Four flat copper conductors leave an insulating block in a 600 V plug-in unit, and a cover must hold them in it. The block's face is 120 x 126 mm. From its centre, x to the right and z up, the conductors stand on edge at (-9.5, 32.5), (28.6, 32.5), (9.5, -32.5) and (-28.6, -32.5) mm. Each is 3 mm thick and 20 mm high, with a crosspiece 32 mm high sunk flush in the face. In front of the face the conductors already turn sideways or upward when the cover goes on, so it can't be threaded over their ends; the nearest turn leaves 3.5 mm of room. M5 screws pass at (-48, 10) and (48, -10). The switch's moulded base goes on later; its walls then stand 0.5 mm in front of the cover and back it, upright at x = 0 and x = 22 mm, and level at z = 46 mm from x = -24 to 0 mm. Plugging on pushes each conductor outward with up to 60 N. Make 2,000 a year.

With the conductors' ends bent, the cover has to come from the side. It is therefore a comb: four slots, open at the lower edge, slide down over the conductors.

The slots are 3.4 mm wide for 3 mm copper and end just above each conductor. The cover then overlaps the top of each crosspiece by about 4 mm, which takes the plugging force: 60 N over 3 x 4 mm is 5 MPa.

The cover needs the base's walls in front of it. The upper slots leave only 18.6 mm of laminate above them. With the two screws alone, each would hold 120 N, and the bending moment at the left upper slot would be 120 x 38.5 - 60 x 19.1 = 3,470 N mm. Over 18.6 x 3²/6 = 27.9 mm³ that is about 125 MPa, near the laminate's breaking stress. The walls catch the cover after 0.5 mm, within 7 mm of each upper conductor. To bend that far between screws 96 mm apart, even an unslotted plate 126 mm high, with a modulus of about 10,000 MPa, takes only 12 x 10,000 x (126 x 3³/12) x 0.5 / 96² = 1,850 N mm, or 66 MPa at the slot. Each upper conductor's own push then adds at most 60 x 7 / 27.9 = 15 MPa. That makes about 81 MPa, two thirds of the breaking stress. So the unit must not be plugged on without the switch's base.

I rout it from 3 mm GPO-3 laminate, which fits the 3.5 mm of room. The laminate is a tough insulator that needs no mould, and 2,000 flat pieces don't justify one. Laser cutting would char the edges and leave a conducting path between phases. The router's round cutter gives the slots round ends. The outline matches the block's face, and two 5.5 mm holes take the screws that also hold the block.

The part in CadQuery (millimetres):

```python
"""Stab cover. A comb that slides down over the four conductors.

The origin is the centre of the block's face. y here is the brief's z, and z points away from the block.
STAB_Z is the height of that centre in the whole unit.
"""

import cadquery as cq

BAR_T = 3
BAR_W = 20
M5_CLEAR = 5.5
PLAY = 0.2
STAB_PITCH = 19.05
STAB_Z = 351.5
STAB_ROWS = 65
UPPER, LOWER = STAB_Z + STAB_ROWS / 2, STAB_Z - STAB_ROWS / 2
STABS = [(-STAB_PITCH / 2, UPPER), (STAB_PITCH / 2, LOWER), (1.5 * STAB_PITCH, UPPER), (-1.5 * STAB_PITCH, LOWER)]  # A, B, C, neutral
STAB_FLANGE = (120, 126)
STAB_COVER_T = 3
STAB_SCREWS = [(-48, STAB_Z + 10), (48, STAB_Z - 10)]


def bar(x, start, end, width):
    return (
        cq.Workplane("XY")
        .center(x, (start + end) / 2)
        .slot2D(end - start + width, width, 90)
        .extrude(STAB_COVER_T)
    )


result = (
    cq.Workplane("XY")
    .box(*STAB_FLANGE, STAB_COVER_T, centered=(True, True, False))
    .edges("|Z")
    .fillet(5)
)
for x, z in STABS:
    result = result.cut(bar(x, -STAB_FLANGE[1], z - STAB_Z + BAR_W / 2 + PLAY, BAR_T + 2 * PLAY))
result = (
    result.faces(">Z")
    .workplane(origin=(0, 0, 0))
    .pushPoints([(x, z - STAB_Z) for x, z in STAB_SCREWS])
    .hole(M5_CLEAR)
)
```
